Electromagnet body for a 24 V power-off brake. When energised it pulls a steel plate back over a 0.2 mm gap, 0.45 mm when the brake linings are worn, against six springs; without current the springs push the plate away.

Datum is the pole face; the back face seats on an aluminium wall.
- The wall has a 108 mm pilot bore, 5 mm deep, three M6 screws on a 96 mm circle at 90°, 210° and 330°, and at 270° a 5.1 mm hole for a 5 mm dowel, which is pressed 8 mm into the body. The screws reach 11 mm in.
- Three posts stand on the pole face on the same circle at 30°, 150° and 270°, each held by an M4 screw that reaches 6.4 mm in.
- A 42 mm bearing must pass through the middle.
- The potted coil is 84.9 mm outside, 65.1 inside and 24 long; its leads leave the rim at the top.
- Springs: 8 mm outside, 140 N at 18.2 mm.

It reacts 22 N m. Axial room is 33 mm; 3,000 a year.

The body is the magnetic circuit, so it is mild steel, S235: it conducts flux well and costs little. It is round, and is turned from a sawn slice of bar, then milled, drilled and zinc plated.

The bore is 43 mm, just over the bearing. A coil groove from 65 to 85 mm diameter, 25 mm deep, leaves an inner pole of π/4 × (65² - 43²) = 1,870 mm² and a wider outer one. With 7 mm of steel behind the groove the length is 32 mm. Hot and at 21.6 V, the coil pulls 950 N across the worn gap, where the springs give 800 N, or 880 N at their upper limit.

Spring pockets would cost the inner pole too much area, so all six go into the outer one, on the 96 mm circle between the screws. They are 8.5 mm across and 18 mm deep, which gives the springs their 18.2 mm when the gap is open.

The slot for the leads is open to the pole face, so the coil drops in with its leads already attached. The outside is 0.12 mm under the pilot bore; the dowel, pressed into a reamed 5 H7 hole, takes the angle.

CAD program (CadQuery, mm):

```python
"""Brake body. The magnet: z = 0 is its pole face."""

import math
import cadquery as cq

DOWEL_D = 5
DOWEL_IN = 7
REGISTER_PLAY = 0.12
LEAD_IN = 0.5
BRAKE_D, BRAKE_BODY_L, BRAKE_BORE = 108, 32, 43
BRAKE_PCD = 96  # springs, spacers and screws
BRAKE_COIL_ID, BRAKE_COIL_OD, BRAKE_COIL_DEPTH = 65, 85, 25
SPACER_START, FIXING_START = 30, 90  # angles of the first spacer and the first fixing screw
PLATE_SCREW_D = 4
PLATE_TAP_DEPTH = 10
FIXING_D = 6
FIXING_TAP_DEPTH = 13
BRAKE_DOWEL_ANGLE = 270
SPRINGS = 6
POCKET_D, POCKET_DEPTH = 8.5, 18
LEAD_SLOT_W, LEAD_SLOT_DEPTH = 6, 8  # open to the pole face, so that the coil drops in with its leads on
TAP_DRILL = {3: 2.5, 4: 3.3, 5: 4.2, 6: 5, 8: 6.8}
PITCH = {3: 0.5, 4: 0.7, 5: 0.8, 6: 1, 8: 1.25}


def polar(r, angle):
    return r * math.cos(math.radians(angle)), r * math.sin(math.radians(angle))


def circle_of(pcd, count, start=0):
    return [polar(pcd / 2, start + k * 360 / count) for k in range(count)]


def lean(height, degrees):
    return height * math.tan(math.radians(degrees))


SPACERS = circle_of(BRAKE_PCD, 3, SPACER_START)
FIXINGS = circle_of(BRAKE_PCD, 3, FIXING_START)
POCKETS = circle_of(BRAKE_PCD, SPRINGS)
BRAKE_DOWEL = polar(BRAKE_PCD / 2, BRAKE_DOWEL_ANGLE)


def turned(points):
    """A half section on XZ, revolved about Z."""
    return cq.Workplane("XZ").polyline(points).close().revolve(360, (0, 0), (0, 1))


def drilled(d, depth):
    """A blind hole into -z, with the drill's point."""
    return turned([(0, 0), (d / 2, 0), (d / 2, -depth), (0, -depth - lean(d / 2, 20))])


def drill_depth(d, tap_depth):
    return tap_depth + 3 * PITCH[d]


def tapped(d, depth):
    """A blind thread into -z, over its tap-drill hole."""
    drill_r, bottom = TAP_DRILL[d] / 2, drill_depth(d, depth)
    return turned(
        [
            (0, 0),
            (d / 2, 0),
            (d / 2, -depth),
            (drill_r, -depth),
            (drill_r, -bottom),
            (0, -bottom - lean(drill_r, 20)),
        ]
    )


def on_face(z, points, hole):
    """Copies of a hole at the points of the face at z."""
    return (
        cq.Workplane("XY", origin=(0, 0, z))
        .pushPoints(points)
        .eachpoint(lambda loc: hole.val().moved(loc), True)
    )


body = (
    cq.Workplane("XY")
    .circle((BRAKE_D - REGISTER_PLAY) / 2)
    .circle(BRAKE_BORE / 2)
    .extrude(BRAKE_BODY_L)
    .edges("%CIRCLE")
    .chamfer(LEAD_IN)
)
coil = (
    cq.Workplane("XY")
    .circle(BRAKE_COIL_OD / 2)
    .circle(BRAKE_COIL_ID / 2)
    .extrude(BRAKE_COIL_DEPTH)
)
pockets = cq.Workplane("XY").pushPoints(POCKETS).circle(POCKET_D / 2).extrude(POCKET_DEPTH)
lead_slot = (
    cq.Workplane("XY")
    .box(LEAD_SLOT_W, BRAKE_D / 2, LEAD_SLOT_DEPTH, centered=(True, False, False))
    .translate((0, BRAKE_COIL_OD / 2 - 1, 0))
)

result = (
    body.cut(coil)
    .cut(pockets)
    .cut(on_face(0, SPACERS, tapped(PLATE_SCREW_D, PLATE_TAP_DEPTH).mirror("XY")))
    .cut(on_face(BRAKE_BODY_L, FIXINGS, tapped(FIXING_D, FIXING_TAP_DEPTH)))
    .cut(on_face(BRAKE_BODY_L, [BRAKE_DOWEL], drilled(DOWEL_D, DOWEL_IN + 1)))
    .cut(lead_slot)
)
```
